The motor of a gantry's vertical slide stands on top of an extruded body and drives a ball screw through a coupling. This part joins motor, body and the screw's bearing block.

Datum: the motor's mounting face; y runs down into the slide, z forward from the slide's back, x across.

- NEMA 23 motor on the axis z = 36: 38.1 mm pilot, M5 screws on a 47.14 mm square.
- Body begins at y = 13: M4 threads in its end at x = ±22, z = 4.5; flat pads inside at z = 8; clear width 57 mm; cover underside at z = 58 out to x = ±12.8, sloping to z = 50 at ±23.
- Bearing block's face at y = 51: spigot 38.06 mm in diameter, 2 mm long; M4 threads at x = ±24, z = 40.
- Coupling 30 mm in diameter, from y = 4 to 39. Its lower clamp screw, at y = 33, is tightened from the front after assembly.
- Stall thrust: 1500 N along the axis.
- Yearly quantity: 300.

At a stall 1500 N acts 28 mm in front of the pads, which is 42 N m trying to lever the bearing block off its seat. A flat plate under the motor would leave that block to resist alone. I extend the plate into the body as a nose that lies on the pads and reaches the block. Two long M4 screws draw them together, so they resist tipping over their combined length.

It is milled from one block of 6061. The plate is 64 by 65 mm and 13 mm thick; the nose is 38 mm long and 56 mm wide, with 0.5 mm to spare at each side and under the cover.

One 38.1 mm bore runs right through. It centres the motor at one end and the block's spigot at the other, and leaves 4 mm round the coupling. A window 28 mm wide in the front, from y = 20 to 44, lets a key reach the lower clamp screw.

The model, in build123d:

```python
"""Z motor plate."""

from collections import namedtuple
from types import SimpleNamespace as Sizes
from build123d import *

UP = (0, 0, 1)
FRONT = (0, -1, 0)
BACK = (0, 1, 0)
HANDS = LEFT_HAND, RIGHT_HAND = 1, -1  # 1 keeps an outline as it is, -1 mirrors it
LOW = (Align.CENTER, Align.CENTER, Align.MIN)
PITCH = {2.5: 0.45, 3: 0.5, 4: 0.7, 5: 0.8, 12: 1.5}
CLEARANCE = {2.5: 2.7, 3: 3.4, 4: 4.5, 5: 5.5}
COUNTERBORE = {3: 6, 4: 7.5, 5: 9.5}
COUNTERSINK = 2.24  # an ISO 10642 head, in thread diameters
RUN_OUT = 3  # pitches of tap drill under a blind thread
REAM_STOCK, REAM_RUN_OUT = 0.2, 1.5
LEAD_IN = 0.5
Holes = namedtuple("Holes", "kind size depth face spots sink through", defaults=(0, True))


def tapped(size, depth, face, spots, through=False):
    return Holes("tap", size, depth, face, spots, 0, through)


def cleared(size, depth, face, spots, sink=0):
    return Holes("clear", size, depth, face, spots, sink)


def listed(holes):
    return list(vars(holes).values()) if isinstance(holes, Sizes) else [holes] if isinstance(holes, Holes) else holes


def pair(half):
    return -half, half


def grid(xs, ys, zs):
    return [(x, y, z) for x in xs for y in ys for z in zs]


def both(half):
    """A symmetric outline from its right half. A corner is (x, y) or (x, y, radius)."""
    return half + [(-x, *rest) for x, *rest in reversed(half)]


def oblong(x0, x1, y0, y1, *radius):
    return [(x0, y0, *radius), (x1, y0, *radius), (x1, y1, *radius), (x0, y1, *radius)]


def handed(corners, hand):
    return [(hand * x, *rest) for x, *rest in corners[::hand]]


MOTOR = Sizes(side=56.4, length=76, square=47.14, hole=5.1, pilot=38.1, boss=1.6, shaft=8, reach=21, flat=15, flange=5, cap=14, corner=4, relief=4.8, lead=70)  # NEMA 23
MOTOR_SCREWS = pair(MOTOR.square / 2)
MINI_15 = Sizes(width=15, height=10, waist=12.6, pitch=40, screw=3, sink=4.5, top=16, gap=4, block=32, long=58.8, steel=43.4, across=25, along=25, thread=4)
SHORT_15 = Sizes(**dict(vars(MINI_15), long=42.1, steel=26.7, along=20))  # the standard block for the same rail
Ring = namedtuple("Ring", "bore outside width")
B608 = Ring(8, 22, 7)
B6000 = Ring(10, 26, 8)
B7000 = Ring(10, 26, 8)
B7001 = Ring(12, 28, 8)
WIDE = 100
HEIGHT = 60
FLOOR, PAD_TOP, SEAT = 6, 9, 8  # the pads are extruded to PAD_TOP and milled to SEAT
WIDE_PAD, NARROW_PAD = (19, 38), (17, 26)
COVER_T = 2
COVER_PLAY = 0.5
ROOF = HEIGHT - COVER_T
WING_TOP = 48.5
FREE_SIDE = 0.4
END_SCREW_Z = 4.5
NARROW_END_SCREW = 22
Y = Sizes(name="Y", on="bridge", moves="cross slide", length=493, axis=30, at=205, range=(-123, 207), block=0, tail_t=20, motor=-71, coupling=9, cover_x=15, foot_x=25.5, carriage=88,
          buffer_x=[34], buffer_z=29, relief=5, tail_end=3, rails=pair(29), rail_l=430, rail_at=245, guide=SHORT_15, blocks=(-23, 19.5), seat=SEAT, fixed=B7001, floating=B6000, collar=17, lock_nut=19,
          d=16, lead=10, stub=10, nut=28, nut_seat=28, nut_l=57, flange=48, flats=40, circle=38, nut_screw=5, nut_angles=(0, 45, 135, 180))  # SFU1610
Z = Sizes(name="Z", on="cross slide", moves="tool slide", length=359, axis=36, at=103, range=(-200, 0), block=38, tail_t=11, motor=-13, coupling=4, cover_x=7.5, foot_x=21.5, carriage=56,
          buffer_x=pair(23), buffer_z=25, relief=1, tail_end=2, rails=[0], rail_l=270, rail_at=203, guide=MINI_15, blocks=[0], seat=5, fixed=B7000, floating=B608, collar=15, lock_nut=16,
          d=12, lead=4, stub=8, nut=24, nut_seat=25, nut_l=40, flange=40, flats=30, circle=32, nut_screw=4, nut_angles=(225, 135, 315, 45))  # SFU1204
BLOCK_T = 20
Y_SHOULDER, Z_SHOULDER = Y.rails[1] - MINI_15.width / 2, MINI_15.width / 2  # rail and bearing blocks are held against it while they are screwed down
Y.seats = [handed(oblong(Y_SHOULDER, WIDE_PAD[1] + 1, SEAT, PAD_TOP), hand) for hand in HANDS]
Z.seats = [oblong(*pair(NARROW_PAD[1] + 1), SEAT, PAD_TOP), oblong(-Z_SHOULDER - FREE_SIDE, Z_SHOULDER, Z.seat, FLOOR)]  # the pads' tops and the rail's groove
Y_ARCH = Sizes(free=-Y_SHOULDER - FREE_SIDE, top=12.5, corner=3.5)  # the blocks stand astride both rails' shoulders, and bear on the lower one
Y.outline = [(Y_SHOULDER, Y_ARCH.top, Y_ARCH.corner), (Y_SHOULDER, SEAT), *both([(42, SEAT), (42, WING_TOP, 3), (21, WING_TOP, 3.5), (21, 55.5), (17.5, ROOF)]),
             (Y_ARCH.free, SEAT), (Y_ARCH.free, Y_ARCH.top, Y_ARCH.corner)]
Z_TOE = Sizes(inside=17, outside=28, length=24, top=18.5, screw=-18.5, heel_screw=3.5)  # the toes of another bearing block, at the screw's lower end; the nose has the same outside width
Z_FLANK = [(Z_TOE.outside, SEAT), (Z_TOE.outside, 44, 3)]
Z.outline = both([(Z_SHOULDER, Z.seat + 0.2), (Z_SHOULDER, 13, 4.5), (Z_TOE.inside, 13, 4.5), (Z_TOE.inside, SEAT), *Z_FLANK, (12.5, ROOF)])  # its tongue bears on the rail's shoulder
Y.ties, Z.ties = grid(pair(35), [0], [38]), grid(pair(24), [0], [40])  # the screws that draw motor plate and bearing block together
Y_SWITCH_STEP, Y.step, Z.step = oblong(-WIDE / 2, -26, BLOCK_T - Y.relief, BLOCK_T), oblong(-WIDE / 2, 26, 0, Y.relief), oblong(*pair(Z_TOE.inside), -Z_TOE.length, Z.relief)
Z_MOTOR_PLATE = oblong(*pair(32), 0, 65, 3)
Z_NOSE, Z_NOSE_END = both([*Z_FLANK, (13, ROOF - COVER_PLAY)]), Z.block - Z.motor
Z_WINDOW, Z_WINDOW_Z = oblong(*pair(14), 20, 44, 4.5), 46  # to the coupling's clamp screw
Z_MOTOR_PLATE_HOLES = Sizes(profile=cleared(4, -Z.motor, FRONT, grid(pair(NARROW_END_SCREW), [0], [END_SCREW_Z]), 7), block=cleared(4, Z_NOSE_END, FRONT, Z.ties, 8),
                            pilot=Holes("bore", MOTOR.pilot, Z_NOSE_END, BACK, [(0, Z_NOSE_END, Z.axis)]),  # NEMA 23
                            upper=tapped(5, -Z.motor, FRONT, grid(MOTOR_SCREWS, [0], [Z.axis + MOTOR.square / 2]), True),
                            lower=tapped(5, 12.5, FRONT, grid(MOTOR_SCREWS, [0], [Z.axis - MOTOR.square / 2])))


def sketch(corners, plane=Plane.XY):
    with BuildSketch(plane) as outline:
        Polygon(*[c[:2] for c in corners], align=None)
        for x, y, *radius in corners:
            if radius:
                fillet(outline.vertices().sort_by_distance((x, y, 0))[0], radius[0])
    return outline.sketch


def lead_in(mouth, face, d):
    """Chamfers the far end of a through bore."""
    with Locations(Plane(mouth, z_dir=-Vector(face))):
        Cone(d / 2 + LEAD_IN, d / 2, LEAD_IN, align=LOW, mode=Mode.SUBTRACT)


def drill(holes):
    """Cuts rows of holes in the part that is being built."""
    for h in listed(holes):
        with Locations(*[Location(Plane(spot, z_dir=-Vector(h.face))) for spot in h.spots]):
            d = CLEARANCE[h.size] if h.kind in ("clear", "sink") else h.size
            Cylinder(d / 2, h.depth, align=LOW, mode=Mode.SUBTRACT)
            if h.sink:
                Cylinder(COUNTERBORE[h.size] / 2, h.sink, align=LOW, mode=Mode.SUBTRACT)
            if h.kind == "sink":
                Cone(COUNTERSINK * h.size / 2, d / 2, (COUNTERSINK * h.size - d) / 2, align=LOW, mode=Mode.SUBTRACT)
            if h.kind in ("bore", "ream"):
                Cone(d / 2 + LEAD_IN, d / 2, LEAD_IN, align=LOW, mode=Mode.SUBTRACT)
            if h.kind == "tap" and not h.through:
                Cylinder((d - PITCH[d]) / 2, h.depth + RUN_OUT * PITCH[d], align=LOW, mode=Mode.SUBTRACT)
            if h.kind == "ream" and not h.through:
                Cylinder((d - REAM_STOCK) / 2, h.depth + REAM_RUN_OUT, align=LOW, mode=Mode.SUBTRACT)


with BuildPart() as plate:
    extrude(sketch(Z_MOTOR_PLATE, Plane.XZ), -Z.motor, dir=BACK)
    extrude(sketch(Z_NOSE, Plane.XZ), Z_NOSE_END, dir=BACK)
    extrude(sketch(Z_WINDOW, Plane.XY.offset(Z_WINDOW_Z)), HEIGHT - Z_WINDOW_Z, dir=UP, mode=Mode.SUBTRACT)
    drill(Z_MOTOR_PLATE_HOLES)
    lead_in((0, 0, Z.axis), FRONT, MOTOR.pilot)

result = plate.part
```
